Background: a padded cloth cuff holds a patient's leg inside a stiff hoop. On each side the cuff hangs on one rivet, so that it can tilt to follow the leg. This part lies between cloth and hoop and spreads the rivet's pull.

Requirements:
- Gap between cloth and hoop: 1.5 mm.
- Rivet: 4 mm, through hoop, part and cloth.
- Hoop: 36 mm high; it starts 10 mm ahead of the rivet and runs back round the leg.
- Inside the cloth lies a foam pad, 6 mm thick and 76 mm high.
- Cloth: 2 mm thick and 70 mm high; the part must also hold it ahead of and behind the rivet.
- The cuff's side is flat for 19 mm ahead of and behind the rivet, then curves.
- Pull at the rivet: up to 430 N.
- Touched by hands and sweat, and wiped with disinfectant.
- 1280 a year, the same for every cuff size.

The gap gives the thickness, so this is 1.5 mm sheet. Sweat and disinfectant rule out plated steel with cut edges; 304 stainless needs no coating. Laser cutting makes the whole outline with its holes, and no tool has to be paid for.

The plate is 28 mm wide, so it stays on the 38 mm flat of the cuff's side. A height of 76 mm backs the cloth over its full 70 mm and ends with the pad, so no steel reaches past the foam.

Four 3.2 mm holes, 9 mm ahead of and behind the rivet and 25 mm above and below it, take 3 mm stainless rivets, which hold the cloth flat on the plate. These go in from the cloth's side, with washers under flat heads that the pad covers. On the hoop's side they are closed flush in countersinks 5.2 mm wide and 1 mm deep, drilled after the laser, so they pass under the hoop when the cuff tilts. The cloth's designer is asked for four 3 mm holes on each side to match, melted so that they don't fray.

Two upright slots in the same places would save these rivets, but they do not work. Cloth threaded through them must pass between plate and hoop behind the rivet, where it needs 2 mm and has none. The strip outside each slot is also too weak: 3.5 mm wide and 67 mm long, it would see 430 × 67 / 12 / (1.5 × 3.5² / 6) = 780 MPa under the full pull, and 304 yields at about 205 MPa. The small rivets stay below that: if only two of them take the full pull, and bear only on the 0.5 mm of plate beneath the countersink, they do so at 215 / (3 × 0.5) = 143 MPa.

The rivet hole is 4.1 mm, which lets the cuff tilt. At 430 N it bears on 4 × 1.5 mm at 72 MPa. The outer corners are rounded to 5 mm to spare the cloth and the hand. That alone is not enough, since the laser leaves sharp edges and a burr: the plates are tumbled until the outer edges are rounded to 0.3 mm. The holes, which rivets fill, only lose their burr.

The model, in build123d:

```python
"""Swivel plate."""

import math
from build123d import *

LINING_H = 76
X, Y, Z = Vector(1, 0, 0), Vector(0, 1, 0), Vector(0, 0, 1)
ADD, CUT, ON_BASE = Mode.ADD, Mode.SUBTRACT, (Align.CENTER, Align.CENTER, Align.MIN)


def frame(at, z=Z, x=None):
    return Location(Plane(Vector(at), x_dir=x, z_dir=z))


def route(corners, radii, closed=False):
    """A wire through the corners, each rounded to its radius."""
    corners, spans = [Vector(c) for c in corners], []
    for k, (b, r) in enumerate(zip(corners, radii)):
        if not r:
            spans.append([b])
            continue
        u, v = (corners[k - 1] - b).normalized(), (corners[(k + 1) % len(corners)] - b).normalized()
        half = math.acos(u.dot(v)) / 2
        spans.append([b + u * r / math.tan(half), b + (u + v).normalized() * (r / math.sin(half) - r), b + v * r / math.tan(half)])
    edges = []
    for span, following in zip(spans, spans[1:] + [spans[0] if closed else spans[-1]]):
        if len(span) == 3:
            edges.append(Edge.make_three_point_arc(*span))
        if (following[0] - span[-1]).length > 1e-5:
            edges.append(Edge.make_line(span[-1], following[0]))
    return Wire(edges)


def outline(*corners):
    """A sketch from corners (u, v) or (u, v, radius)."""
    return Face(route([c[:2] for c in corners], [c[2] if len(c) > 2 else 0 for c in corners], True))


def oblong(us, vs, r=0):
    return outline((us[0], vs[0], r), (us[1], vs[0], r), (us[1], vs[1], r), (us[0], vs[1], r))


def across(size, middle=0):
    return middle - size / 2, middle + size / 2


def prism(sketch, axis, span, mode=ADD):
    """Extrudes a sketch along "X" (drawn in y, z), "Y" (x, z) or "Z" (x, y)."""
    plane, way = {"X": (Plane.YZ, X), "Y": (Plane.XZ, Y), "Z": (Plane.XY, Z)}[axis]
    return extrude(Pos(way * min(span)) * (plane * sketch), abs(span[1] - span[0]), dir=way, mode=mode)


def pegs(d, length, way, *starts, mode=ADD):
    with Locations(*[frame(p, way) for p in starts]):
        Cylinder(d / 2, length, align=ON_BASE, mode=mode)


def holes(d, depth, way, *mouths):
    pegs(d, depth, way, *mouths, mode=CUT)


def lead_in(d, way, *mouths, size=0.5):
    with Locations(*[frame(p, way) for p in mouths]):
        Cone(d / 2 + size, d / 2, size, align=ON_BASE, mode=CUT)


with BuildPart() as plate:
    prism(oblong(across(28), across(LINING_H), 5), "Z", (0, 1.5))
    rims = plate.edges().group_by(Axis.Z)
    fillet(rims[0] + rims[-1], 0.3)  # by tumbling
    mouths = [(x, y, 1.5) for x in (-9, 9) for y in (-25, 25)]  # on the hoop's side
    holes(3.2, 1.5, -Z, *mouths)
    lead_in(3.2, -Z, *mouths, size=1)  # the cloth's rivets are closed flush in them
    holes(4.1, 1.5, Z, (0, 0))

result = plate.part
```
